Please design the short outer member that closes each wing of a welded station base.

It runs front to back between two crosswise rails, both 60 mm wide and 120 mm high with 3 mm walls, and forms the outer corner with each. Corner to corner, the wing's outside is 290 mm long. Top and bottom lie level with the rails.

A square stub of 80 x 80 x 8 mm is welded to its outer face, centred 46 mm behind the wing's front and level with the top. A pallet stop slides over that stub. The stop takes 500 N downward, 950 mm out from our face, and sideways knocks from loaded pallets. A levelling foot's pad is welded underneath at the rear corner.

Dry factory floor; 400 pieces a year.

The stub decides the wall. 500 N x 0.95 m = 475 N m arrives on an 80 mm square, so its upper and lower edges push and pull the face with about 475 / 0.08 = 5.9 kN. Knocks come on top.

The face works as a plate in bending, where stress falls with the square of thickness. An 8 mm wall sees about a seventh of what a 3 mm wall would. It also matches the stub's own 8 mm, which suits the weld.

An 8 mm wall brings 12 mm outer corners. Left round, the upper one would hold the stub's upper wall, which takes the pull, 0.7 to 12 mm clear of the steel. So that corner is built up with weld to a square edge over the stub's 80 mm width, and ground flush with face and top before the piece goes into the base. The lower outer corner gets the same, because the other wing takes this piece turned over.

Outside, the section stays 60 x 120 mm, so its flats meet both rails flush. Its 12 mm corners fall about 3 mm short of the rails' 4.5 mm ones; the weld fills that step and is ground smooth. The 45° mitres at its ends open the same way: the outer face is 290 mm long, the inner one 170 mm. S235 tube is sawn to length and welded; the thick section is confined to this short piece, which keeps the base light.

The part in FreeCAD (millimetres):

```python
"""Wing end."""

import FreeCAD as App
import Part
from FreeCAD import Vector
from math import radians, tan

BASE_REAR = -1050
WING_FRONT = -760
RAIL_W = 60
RAIL_H = 120
WING_END_WALL = 8  # it takes the knocks on a pallet guide
STUB, STUB_X = 80, WING_FRONT - 46  # width and middle of the stub that is welded to the outer face


def rounded_bar(w, h, r, length):
    """Solid bar along x about its middle, w along y, with its four long edges rounded."""
    bar = Part.makeBox(length, w, h, Vector(-length / 2, -w / 2, -h / 2))
    return bar.makeFillet(r, [e for e in bar.Edges if e.BoundBox.XLength > length / 2])


def box_tube(w, h, wall, length, mitres, squared):
    """Hollow section along x about its middle, w along y; a mitre lengthens the +y side at its end.
    squared: middle and length of the stretch on which weld squares the two corners of the +y side."""
    full = length + 2 * w
    outer = rounded_bar(w, h, 1.5 * wall, full)
    corners = Part.makeBox(squared[1], w / 2, h, Vector(squared[0] - squared[1] / 2, 0, -h / 2))
    bore = rounded_bar(w - 2 * wall, h - 2 * wall, 0.5 * wall, full)
    tube = outer.fuse(corners).removeSplitter().cut(bore)

    # Plan view between the two mitres, wider than the tube
    left, right = [tan(radians(mitre)) for mitre in mitres]
    points = [
        Vector(-length / 2 + w * left, -w, -h),
        Vector(length / 2 - w * right, -w, -h),
        Vector(length / 2 + w * right, w, -h),
        Vector(-length / 2 - w * left, w, -h),
    ]
    plan = Part.Face(Part.makePolygon(points + points[:1]))
    return tube.common(plan.extrude(Vector(0, 0, 2 * h))).removeSplitter()


length = WING_FRONT - BASE_REAR - RAIL_W  # on the centre line
wall = WING_END_WALL

# Squared above and below, so that one piece serves both wings
piece = box_tube(RAIL_W, RAIL_H, wall, length, (45, 45),
                 squared=(STUB_X - (WING_FRONT + BASE_REAR) / 2, STUB))

result = piece
Part.show(result)
```
